- Job: keep fingers out of a ducted propeller at its outlet, and let the jet leave cleanly behind the hub.
- Datum: the duct's end face, on the shaft's axis.
- Duct: a recess 91.4 mm across and 1 mm deep; the water passage inside it is 81 mm across. Two pilot holes for 2.2 mm tapping screws lie opposite each other at 43 mm radius.
- Turning hub: 39 mm across, ending 2.5 mm inside the datum. A boss 10 mm across reaches 2.5 mm beyond it. Two screw heads, within 12 mm of the axis, end 0.8 mm inside.
- The jet carries up to 55 N of thrust, and the flow also reverses.
- No 12 mm test finger may pass.
- Sea water to 300 m, flooded on all sides.
- 300 a year.

A guard wants small holes and little material in the jet. Punched sheet could do that, but the hub also needs a tapered tail. Sintered PA12 gives grid and cone in one piece, and at 300 a year no mould has to be paid for.

The grid is a honeycomb of three rings of 20 cells with 1.3 mm bars, 2.5 mm deep. The largest cell passes a ball of about 8.6 mm, well under the 12 mm finger. The hexagons leave no long free bar.

In the middle stands a hollow cone, 36 mm across at its foot, with its tip 25 mm beyond the duct. It fairs the hub's end and clears the turning boss inside. The rim is 91 mm across and drops into the recess with 0.2 mm of play all round, so the recess centres the guard and two screws only hold it. Their heads are sunk 1 mm.

CAD program (build123d, mm):

```python
"""Flat guard. The guard behind the propeller, with the pointed cone.

z = 0 is the middle of the duct; its end face, the datum, lies at z = 22, and the cone points to +z.
"""

import math
from build123d import *

DUCT_HALF = 22
INLET_R = 42.5
OUTLET_R = 40.5
GUARD_R, GUARD_SEAT, GUARD_BAR, GUARD_SCREW_R = 45.5, 1, 1.3, 43
FLAT_CELLS, FLAT_ROWS = 20, [(18, 19), (26, 28.5), (34.5, 37.5), (46, 48)]
HUB_R = 19.5
TAIL_TIP = 47
DOWN = (Align.CENTER, Align.CENTER, Align.MAX)
Z = Vector(0, 0, 1)


def on(at, way, across=None):
    """A place on a face: z is its outward normal."""
    return Plane(origin=at, x_dir=across, z_dir=way).location


def polar(r, angle, z=0):
    return Vector(r * math.cos(math.radians(angle)), r * math.sin(math.radians(angle)), z)


def round_about(r, angles, z, way=None):
    """Places on a circle; they look along way, or else outward."""
    return [on(polar(r, a, z), way or polar(1, a)) for a in angles]


def bore(places, d, depth, above=0):
    """Holes that go depth into the face at each place, and start above it."""
    with Locations(*[place * Pos(0, 0, above) for place in places]):
        Cylinder(d / 2, depth + above, align=DOWN, mode=Mode.SUBTRACT)


def path(points):
    """A closed outline. A point is (u, v); ((u, v), (u, v)) is an arc through the first to the second."""
    edges, last = [], points[0]
    for point in [*points[1:], points[0]]:
        arc = isinstance(point[0], tuple)
        if arc or point != last:
            edges.append(Edge.make_three_point_arc(last, *point) if arc else Edge.make_line(last, point))
        last = point[1] if arc else point
    face = Face(Wire(edges))
    return face if face.normal_at().Z > 0 else -face


def turned(profile, mode=Mode.ADD):
    """Revolves an outline (r, z) about z."""
    revolve(Plane.XZ * path(profile), Axis.Z, mode=mode)


GUARD_SCREWS = round_about(GUARD_SCREW_R, (90, 270), DUCT_HALF + 2, Z)
SEAT_Z = DUCT_HALF - GUARD_SEAT


def cells(count, rows, inner, outer):
    """A honeycomb laid round a ring: each pair in rows is a zigzag between two rings of cells."""
    half = 180 / count
    with BuildSketch() as comb:
        for k, ((tip, low), (high, top)) in enumerate(zip(rows, rows[1:])):
            corners = [polar(r, a + k * half) for r, a in ((tip, 0), (low, -half), (high, -half), (top, 0), (high, half), (low, half))]
            cell = Face(Wire.make_polygon(corners).offset_2d(-GUARD_BAR / 2, Kind.INTERSECTION))
            with PolarLocations(0, count):
                add(cell)
        Circle(outer, mode=Mode.INTERSECT)
        Circle(inner, mode=Mode.SUBTRACT)
    return comb.sketch


face, cone = DUCT_HALF + 3, HUB_R - 1.5
with BuildPart() as guard:
    turned([(0, TAIL_TIP), (1, TAIL_TIP - 0.4), ((12, 36.5), (cone, face - 1)), (cone + 1, face - 1), (cone + 1, face), (GUARD_R - 0.6, face), (GUARD_R, face - 0.6),
            (GUARD_R, SEAT_Z), (OUTLET_R + 0.5, SEAT_Z), (OUTLET_R + 0.5, DUCT_HALF + 0.5), (cone - 2, DUCT_HALF + 0.5), ((10.5, 35), (0, TAIL_TIP - 3))])
    extrude(cells(FLAT_CELLS, FLAT_ROWS, HUB_R + 1.3, INLET_R), face + 1, dir=Z, mode=Mode.SUBTRACT)
    with Locations(*GUARD_SCREWS):
        Cylinder(2.4, GUARD_SCREWS[0].position.Z - SEAT_Z, align=DOWN)
    bore(GUARD_SCREWS, 5.2, 0, 2)
    bore(GUARD_SCREWS, 2.4, 4)

result = guard.part
```
